Design the piston rod of a small oil damper that brakes the hip of an artificial leg. Heights count from the piston's lower face. The piston is 8 mm thick and tapped M5 × 0.5 right through; the eye at the other end begins at 39.6 mm and has the same thread, with 9 mm of depth to use. With the damper drawn out, the gland reaches from 12.5 to 24.5 mm, with a 6.04 mm bore and two O-rings for a 6 mm rod. A plastic ring with a 5.9 mm bore is pressed on just above the piston. The stroke is 14 mm inward, and the force reaches 2.5 kN either way, at every step. The damper must stay oil-tight; 200 a year.

Fatigue at the threads settles this rod, since 2.5 kN comes at each step. It is turned from 420 stainless with an M5 × 0.5 thread at each end, a fine pitch that keeps the core thick. Behind each thread a round undercut of 1 mm radius replaces the sharp run-out. Its root is 4.32 mm across: 2,500/14.7 = 170 MPa. Tempering to 47 HRC keeps some toughness for this.

Both threads end at shoulders, against which piston and eye are tightened, or the threads would take the whole swing of the force. Each shoulder bears on a hardened steel washer 0.8 mm thick, with a 5.1 mm bore and 7 mm outside. Without it nothing would seat: beside each shoulder the undercut leaves a 5 mm collar, 0.25 mm long, which would jam in the mating thread's 4.46 mm core. It lies in the washer's bore instead.

Tightening with 2.5 N m gives about 2.5 kN, which keeps the joints closed when the force pulls and adds a steady 170 MPa in the undercuts. When the force pushes, a shoulder carries up to 5 kN. Straight on the eye, its 5.6 over 5 mm would have 5.0 mm², and 5,000/5.0 = 1,000 MPa would crush the eye's 7075 aluminium, which yields near 500. The washer spreads this over 18 mm²: 280 MPa. On the washer the shoulder has 4.2 mm²: 5,000/4.2 = 1,190 MPa, where the rod at 47 HRC yields near 1,350. The plastic ring sits on the piston's washer, and its designer is asked to make it 0.8 mm shorter, so that it stays as far from the gland.

The full diameter ends at 37.9 mm, still 2.4 mm beyond the outer seal with the rod fully in. Between the shoulders the rod is ground to 6 mm for the seals. With the rod fully in, the gland's mouth stands 38.5 mm above the piston's lower face, so the full diameter ends 0.6 mm inside the mouth, where it tapers to the eye's shoulder, and the eye's washer stays 0.3 mm clear of the gland. That taper also leads seals and ring onto the ground part.

The model, in build123d:

```python
"""Hip rod. Heights count from the damper's trunnion axis; the piston's lower face lies at 15.5."""

from build123d import *

ROD_BALL = (4, 99)
TRUNNION = (7, 28)


def spot(point, x=0):
    return Vector(x, -point[0], point[1])


def groove(r, root, z0, z1):
    return [(r, z0), (root, z0), (root, z1), (r, z1)]


HIP_DAMPER_LENGTH = (spot(ROD_BALL) - spot(TRUNNION)).length
HIP_PISTON = [(2.5, 15.5), (6.6, 15.5), (6.98, 15.9), *groove(6.98, 5.8, 20, 22), (6.98, 23.1), (6.6, 23.5), (2.5, 23.5)]
HIP_EYE_SHANK = 16
HIP_ROD_D, HIP_ROD_TOP = 6, HIP_DAMPER_LENGTH - HIP_EYE_SHANK
ROD_WASHER = 0.8  # hardened washers part the shoulders from piston and eye, and take the collars beside the undercuts into their bores
PISTON_SHOULDER, EYE_SHOULDER = HIP_PISTON[-1][1] + ROD_WASHER, HIP_ROD_TOP - ROD_WASHER
HIP_ROD = [(0, 15.5), (2.1, 15.5), (2.5, 15.9), (2.5, PISTON_SHOULDER), (2.85, PISTON_SHOULDER), (HIP_ROD_D / 2, PISTON_SHOULDER + 0.5), (HIP_ROD_D / 2, EYE_SHOULDER - 0.9), (2.8, EYE_SHOULDER), (2.5, EYE_SHOULDER),
           (2.5, HIP_ROD_TOP + 7.6), (2.1, HIP_ROD_TOP + 8), (0, HIP_ROD_TOP + 8)]
RELIEF_ROOT, RELIEF_R = 2.15, 1
HIP_ROD_RELIEFS = (PISTON_SHOULDER - RELIEF_R, EYE_SHOULDER + RELIEF_R)


def turned(profile, at=Location(), mode=Mode.ADD):
    with BuildSketch(Plane(at * Rot(90, 0, 0))) as sketch:
        with BuildLine():
            for a, b in zip(profile, profile[1:] + profile[:1]):
                RadiusArc(a[:2], b[:2], b[2]) if len(b) > 2 else Line(a[:2], b)
        make_face()
    return revolve(sketch.sketch, at.z_axis, mode=mode)


with BuildPart() as piece:
    turned(HIP_ROD)
    with Locations(*[(0, 0, z) for z in HIP_ROD_RELIEFS]):
        Torus(RELIEF_ROOT + RELIEF_R, RELIEF_R - 0.01, mode=Mode.SUBTRACT)

result = piece.part
```
